- Braces the top of a V-shaped wooden body against three posts, and carries a cover panel.
- Datum: vehicle centre; x runs from the V's apex toward its open side, y across the V.
- It lies in a recess on a wooden ledge 21 mm wide. The recess reaches from x = -261 to 270 and y = ±533.
- M8 screws hold guide pins at (-175, 0) and (80, ±310).
- M4 panel spacers at (-220, ±48), (-125, ±150), (-44, ±62), (-19, ±211), (46, ±280), (107, ±347), (170, ±418), (239, ±504).
- Passing through: 16 mm sensors at (200, ±455) and (-80, 0); 14 mm drains at (-195, ±75).
- A hand must reach two 36 mm plugs at (-90, ±62) below it.
- Load: 750 N sideways.
- 10 a year.

A single flat plate ties both arms of the V and all three posts together. It follows the recess with 1 mm of play and overlaps the ledge by 20 mm. Fourteen countersunk wood screws spread along it share the 750 N, about 54 N each, and leave its top flat.

The panel's spacers decide the thickness. Sixteen M4 threads are tapped straight into the plate, and 6 mm gives them one and a half diameters, so no nuts are needed where nobody can reach underneath.

In the apex a window of 90 x 244 mm lets a hand down to both plugs; the middle sensor passes there too. The other sensors and the drains have 26 mm holes, roomy enough to lower the panel with them fitted. Laser-cut 5052 aluminium keeps weight down at the top of a tall body.

The model, in build123d:

```python
"""Top tie."""

import math
from functools import cache
from build123d import *

DECK_L, DECK_W, DECK_R = 1195, 695, 110
LAYERS = 75
PLAN_FOOT = ((-DECK_W / 2, 122, 120), (-18, 350, 600), (148, DECK_L / 2, 85), (DECK_W / 2, DECK_L / 2, DECK_R), (DECK_W / 2, 412, 140), (42, 100, 220))
PLAN_MID = ((-328, 121, 122), (-6, 343, 600), (160, 594, 85), (337, 594, 98), (337, 430, 130), (48, 115, 250))
PLAN_TOP = ((-298, 102, 128), (10, 341, 600), (166, 570, 90), (307, 570, 80), (307, 434, 115), (10, 156, 280))
RAIL_W = 30
GASKET_LEDGE = 7
BARREL_D = 16
CROSS_Y = 310
APEX_POST_X, ARM_POST, ARM_ANGLE = -175, (80, CROSS_Y), 46
TIE_T = 6
TIE_SCREW_IN = 15.5
TIE_WINDOW = (90, 244, 15, -103)  # a hand reaches the looms' plugs through it
TIE_SCREWS = ((-298, 85), (-180, 195), (-20, 325), (95, 465), (307, 500), (170, 300), (25, 120))
PANEL_APEX_SCREWS, PANEL_ARM_SCREWS = ((-220, 48), (-125, 150), (-44, 62)), ((-140, -2), (-45, -4), (45, -6), (140, -10), (250, -20))
HAND_SENSORS = ((-80, 0), (200, 455), (200, -455))
DRAIN = (-195, 75)
CLEAR = {3: 3.4, 4: 4.5, 5: 5.5, 6: 6.6, 8: 9}  # ISO 273
SIDES = (-1, 1)


def turn_at(a, b, c):
    """Directions into and out of the corner b, and the angle between them, positive to the left."""
    u, w = (Vector(*b[:2]) - Vector(*a[:2])).normalized(), (Vector(*c[:2]) - Vector(*b[:2])).normalized()
    return u, w, math.atan2(u.cross(w).Z, u.dot(w))


def corners_of(points):
    return zip([points[-1], *points[:-1]], points, [*points[1:], points[0]])


def outline(points):
    """The face inside corners (x, y, radius): straight lines and tangent arcs."""
    arcs = []
    for a, b, c in corners_of(points):
        u, w, angle = turn_at(a, b, c)
        tip, run = Vector(*b[:2]), b[2] * math.tan(abs(angle) / 2)
        arcs.append((tip - u * run, tip + (w - u).normalized() * b[2] * (1 / math.cos(angle / 2) - 1), tip + w * run))
    edges = []
    for (start, middle, end), following in zip(arcs, [*arcs[1:], arcs[0]]):
        if (end - start).length > 1e-6:
            edges.append(Edge.make_three_point_arc(start, middle, end))
        edges.append(Edge.make_line(end, following[0]))
    face = Face(Wire(edges))
    return face if face.normal_at().Z > 0 else -face


def inset(points, depth):
    """The same corners, moved inward by depth."""
    hand = math.copysign(1, sum(turn_at(*corner)[2] for corner in corners_of(points)))
    moved = []
    for a, b, c in corners_of(points):
        u, w, angle = turn_at(a, b, c)
        tip = Vector(*b[:2]) + Vector(0, 0, hand).cross(u + w).normalized() * depth / math.cos(angle / 2)
        moved.append((tip.X, tip.Y, b[2] - depth * hand * math.copysign(1, angle)))
    return moved


def mirrored(half):
    return [*half, *((x, -y, r) for x, y, r in reversed(half))]


def plan(n):
    """The corners of body layer n, on a parabola through foot, middle and top."""
    t = (max(n, 1) - 1) / (LAYERS - 1)
    shares = ((1 - t) * (1 - 2 * t), 4 * t * (1 - t), t * (2 * t - 1))
    return mirrored([tuple(sum(s * v for s, v in zip(shares, values)) for values in zip(*corner)) for corner in zip(PLAN_FOOT, PLAN_MID, PLAN_TOP)])


def opening(depth=0):
    """The hollow of the handrail."""
    return inset(plan(LAYERS), RAIL_W + depth)


@cache
def station(n, place, depth=0):
    """The frame on the wall of layer n nearest to a place, its x pointing out."""
    face, under = (outline(inset(plan(n), d)).outer_wire() for d in (0, 1))
    point = face.closest_points(Vertex(*place, 0))[0]
    out = (point - under.closest_points(Vertex(*point))[0]).normalized()
    return Location(point - out * depth, (0, 0, math.degrees(math.atan2(out.Y, out.X))))


def point_on(frame, x=0, y=0, z=0):
    return (frame * Pos(x, y, z)).position


def both(place):
    return [(place[0], side * place[1]) for side in SIDES]


def post_frames():
    """Apex, rear arm and front arm; x runs across the V at the apex, and toward the tip on each arm."""
    return [Location((APEX_POST_X, 0, 0), (0, 0, 90)), *(Location((ARM_POST[0], side * ARM_POST[1], 0), (0, 0, side * ARM_ANGLE)) for side in SIDES)]


def along_arm(side, u, v=0, z=0):
    """A point u toward the nose and v toward the bay from an arm's post."""
    return point_on(post_frames()[1 + (side > 0)], u, -side * v, z)


def tie_screws():
    return [tuple(station(LAYERS, spot, RAIL_W + TIE_SCREW_IN).position)[:2] for place in TIE_SCREWS for spot in both(place)]


def post_spots():
    return [tuple(frame.position)[:2] for frame in post_frames()]


def panel_screws():
    return [*(spot for place in PANEL_APEX_SCREWS for spot in both(place)), *(tuple(along_arm(side, *place))[:2] for place in PANEL_ARM_SCREWS for side in SIDES)]


def plate(face, thickness, holes=(), windows=()):
    """A flat piece with round holes, given as (diameter, places), and windows, given as faces."""
    with BuildPart() as flat:
        with BuildSketch():
            add(face)
            for window in windows:
                add(window, mode=Mode.SUBTRACT)
            for d, places in holes:
                with Locations(*places):
                    Circle(d / 2, mode=Mode.SUBTRACT)
        extrude(amount=thickness)
    return flat.part


def oblong(length, width, r, x=0):
    return outline(mirrored([(x + side * length / 2, width / 2, r) for side in SIDES]))


holes = [(CLEAR[8], post_spots()), (4, panel_screws()), (BARREL_D + 10, [*HAND_SENSORS[1:], *both(DRAIN)])]
with BuildPart() as tie:
    add(plate(outline(opening(GASKET_LEDGE + 1)), TIE_T, holes, [oblong(*TIE_WINDOW)]))
    with Locations(*((x, y, TIE_T) for x, y in tie_screws())):
        CounterSinkHole(CLEAR[4] / 2, 4, counter_sink_angle=90)

result = tie.part
```
